Between a skateboard truck's hanger and the washer under its kingpin nut sits a spring that helps to bring the steering back to centre; 3,000 a year, outdoors. From the hanger's web, the washer (25 mm across) lies 9.7 mm up the 9.53 mm kingpin when the nut is set. The web has a locating recess 2 mm deep, from whose floor these heights are taken; it is 25.4 mm across at the floor and its wall leans out by 20°, to 26.9 mm at the mouth. The pocket above leaves a radius of 16 mm free at 8 mm height. The hanger swings 20° each way about a line square to the kingpin.

At full swing the edge, 12.5 mm out, moves 12.5 × sin 20° = 4.3 mm, nearly half of the height. That calls for an elastomer in bulk: TPU, injection-moulded.

The foot is 25 mm across and drops into the recess with 0.2 mm to spare a side. The free height is 10 mm, so setting the nut squeezes it by 0.3 and takes out the slack. From the foot the side flares to 28.6 mm, which gives the edge more rubber to work with than a plain cylinder and stays inside the pocket. A 2 mm radius at the top leaves a flat of 24.6 mm, just within the washer. The bore is the kingpin's own 9.53 mm. The mould parts at the widest point, so neither half has an undercut.

The model, in CadQuery:

```python
"""Road bushing."""

import cadquery as cq

KINGPIN_D = 9.53
BUSHING_D = 25
ROAD_BUSHING_HIGH = 10
ROAD_BUSHING_ROUND = 2

bushing = (
    cq.Workplane("XZ")
    .polyline([
        (BUSHING_D / 2, 0),
        (14.8, ROAD_BUSHING_HIGH),
        (KINGPIN_D / 2, ROAD_BUSHING_HIGH),
        (KINGPIN_D / 2, 0),
    ])
    .close()
    .revolve(360, (0, 0, 0), (0, 1, 0))
    .faces(">Z")
    .edges(cq.selectors.RadiusNthSelector(-1))
    .fillet(ROAD_BUSHING_ROUND)
)

result = bushing
```
